This part holds one side of the pilot's camera in a racing quadcopter. The same part is used on both sides, 100 a year.

Measure from the camera's pivot axis. The lower deck's top face is 17.5 mm below and the top plate's underside 17.5 mm above. Each has two round-ended slots, 5.6 × 1.8 mm overall, centred 14.25 mm ahead of and behind the pivot, on a line 0.75 mm outside the face of the camera's boss. The decks are 2 and 1.5 mm thick, and nothing may stand out of them.

The camera's 7 mm boss bears on the inner face. An M2 screw with a 5 mm washer passes through from outside. Tightening it must squeeze the plate on the boss and hold the chosen tilt. Standoffs limit the length to 21 mm either side of the pivot. The camera weighs 12 g, and crashes shake it hard.

The decks already trap this piece above and below, so it needs no screws of its own. I mill it from 1.5 mm phenolic laminate, which enters the 1.8 mm slots freely and bends enough for the pivot screw to squeeze it on the boss.

Four tabs, 4.5 mm wide and 1.5 mm long, locate it and end flush with the thinner deck. Their tips are chamfered by 0.5 mm so that all four find their slots. A round cutter leaves a radius at a tab's root, which would hold the plate off the deck. Reliefs of 0.8 mm radius beside each tab let the shoulders seat.

The outline is a cross, 39 mm long and 35 mm high. Material runs from the pivot to the four feet and is cut away between them. The middle stays at least 14 mm high, which backs the whole boss and washer. The pivot hole is 2.2 mm. The shape is symmetrical, so it fits either side.

CAD program (CadQuery, mm):

```python
"""Camera plate. A cross with the camera's pivot in its middle and a tab on each foot."""

import cadquery as cq

M2_CLEAR = 2.2
STANDOFF_L = 35
PLATE_T = 1.5
CAGE_L = 39
CAGE_FOOT = 10.5
CAGE_FOOT_H = 2.5
CAGE_WAIST = 10
CAGE_NECK = 7
CAGE_R = 1.5
TAB_W = 4.5
TAB_RELIEF = 0.8
TAB_TIP = 0.5
TAB_OFFSET = (CAGE_L - CAGE_FOOT) / 2

x, y = CAGE_L / 2, STANDOFF_L / 2
quarter = [(CAGE_WAIST, 0), (x, y - 2 * CAGE_FOOT_H), (x, y), (x - CAGE_FOOT, y), (x - CAGE_FOOT, y - CAGE_FOOT_H), (0, CAGE_NECK)]
half = quarter + [(-u, v) for u, v in quarter[-2:0:-1]]
plate = (
    cq.Workplane("XY")
    .polyline(half + [(-u, -v) for u, v in half])
    .close()
    .extrude(PLATE_T / 2, both=True)
    .edges("|Z")
    .filter(lambda e: abs(e.Center().y) < y - CAGE_FOOT_H / 2)
    .fillet(CAGE_R)
)

# lets the shoulders seat
shoulder = TAB_W / 2 + TAB_RELIEF
reliefs = (
    cq.Workplane("XY")
    .pushPoints([
        (i * TAB_OFFSET + k * shoulder, j * y)
        for i in (-1, 1) for j in (-1, 1) for k in (-1, 1)
    ])
    .circle(TAB_RELIEF)
    .extrude(PLATE_T, both=True)
)

tabs = (
    cq.Workplane("XY")
    .rarray(2 * TAB_OFFSET, STANDOFF_L + PLATE_T, 2, 2)
    .rect(TAB_W, PLATE_T)
    .extrude(PLATE_T / 2, both=True)
)

plate = (
    plate.cut(reliefs)
    .union(tabs)
    .edges("|Z")
    .filter(lambda e: abs(e.Center().y) > y + PLATE_T - TAB_TIP)
    .chamfer(TAB_TIP)
    .faces(">Z")
    .workplane(origin=(0, 0, 0))
    .hole(M2_CLEAR)
)

result = plate
```
